A drone's battery plugs into a socket that floats on two rubber buffers. Design what holds those buffers.

The datum is the floor plate's upper face and the upright plane in which the buffers end. Their M4 threads are 62 mm apart and 18.6 mm above the floor. Behind the plane stands the main switch, 64 mm wide, from 8.4 to 52.4 mm back. Two M4 screws come up through the floor into it, 50 mm apart and 30.4 mm back. The switch may be raised by up to 3 mm, but it must sit flat.

The buffers push back with 45 N in use, and with 135 N if the pack is rammed home. A fitting 43 mm to one side of the middle limits the width. We build 100 drones a year, with one each.

The switch's own screws can hold this piece too, so it becomes an angle whose foot lies under the switch. It needs no further holes in the floor.

It is 2.28 mm 5052-H32 sheet, laser-cut and bent once. That alloy takes the 2.5 mm inside radius well, and a hundred a year need no tool.

The foot is 52.4 mm long, so it ends level with the switch's back edge and the switch stands flat. The width of 80 mm carries both buffers and clears the fitting by 3 mm. The upright is 28 mm high, enough to surround the buffer holes, which stay clear of the bend.

With the pack rammed home, the upright's root sees 135 × 18.6 / 69 = 36 MPa, and upright and foot together give about 0.1 mm. The rubber does the floating, not the bracket.

CAD program (FreeCAD, mm):

```python
"""Socket bracket."""

import math

import FreeCAD as App
import Part
from FreeCAD import Vector

THICK = 3.04
PLATE = 2.28
CLEAR = {3: 3.4, 4: 4.5, 5: 5.5, 6: 6.6}
HULL_Y = 165  # half the length
FLOOR_TOP = 429
FLOOR_Z = FLOOR_TOP - THICK
SLED_PLAY = 0.4
SLED_Z = FLOOR_Z - SLED_PLAY - THICK
BATTERY_L = 230
BATTERY_END = BATTERY_L - HULL_Y
PLUG_H = 22
SOCKET_SIZE = (80, 24, 30)
BUFFER_X = 31
BUFFER_D = 15
BUFFER_SQUEEZE = 0.4
SWITCH_Y = 134
SWITCH_SIZE = (64, 44, 34)
SWITCH_HOLE = 25
Y = Vector(0, 1, 0)
Z = Vector(0, 0, 1)


def both(points):
    """The points and their mirror images across X = 0."""
    return [(s * p[0], *p[1:]) for p in points for s in (1, -1)]


def drill(shape, points, way, d, depth):
    return shape.cut([Part.makeCylinder(d / 2, depth, Vector(*p), way) for p in points])


POLE_Z, BUFFER_Y = SLED_Z + THICK + PLUG_H, BATTERY_END + SOCKET_SIZE[1]
BUFFER_H = BUFFER_D - BUFFER_SQUEEZE
SOCKET_BRACKET_Y = BUFFER_Y + BUFFER_H
BRACKET_BEND_R = 2.5
SOCKET_BRACKET = (SOCKET_SIZE[0], SWITCH_Y + SWITCH_SIZE[1] / 2 - SOCKET_BRACKET_Y, 28)  # width, foot, height


def angle_plate(width, foot, height):
    """Its foot lies behind its upright, toward -Y."""
    def at(y, z):
        return Vector(-width / 2, y, z)

    outer = BRACKET_BEND_R + PLATE
    # middles of the two bend arcs, which share the centre (-outer, outer)
    outer_mid = outer * math.sqrt(0.5)
    inner_mid = BRACKET_BEND_R * math.sqrt(0.5)
    section = [
        Part.LineSegment(at(-foot, 0), at(-outer, 0)),
        Part.Arc(at(-outer, 0), at(-outer + outer_mid, outer - outer_mid), at(0, outer)),
        Part.LineSegment(at(0, outer), at(0, height)),
        Part.LineSegment(at(0, height), at(-PLATE, height)),
        Part.LineSegment(at(-PLATE, height), at(-PLATE, outer)),
        Part.Arc(at(-PLATE, outer), at(-outer + inner_mid, outer - inner_mid), at(-outer, PLATE)),
        Part.LineSegment(at(-outer, PLATE), at(-foot, PLATE)),
        Part.LineSegment(at(-foot, PLATE), at(-foot, 0)),
    ]
    wire = Part.Wire([s.toShape() for s in section])
    return Part.Face(wire).extrude(Vector(width, 0, 0))


bracket = angle_plate(*SOCKET_BRACKET)
bracket = drill(bracket, both([(SWITCH_HOLE, SOCKET_BRACKET_Y - SWITCH_Y, 0)]), Z, CLEAR[4], PLATE)
bracket = drill(bracket, both([(BUFFER_X, 0, POLE_Z - FLOOR_TOP)]), -Y, CLEAR[4], PLATE)

result = bracket
Part.show(result)
```
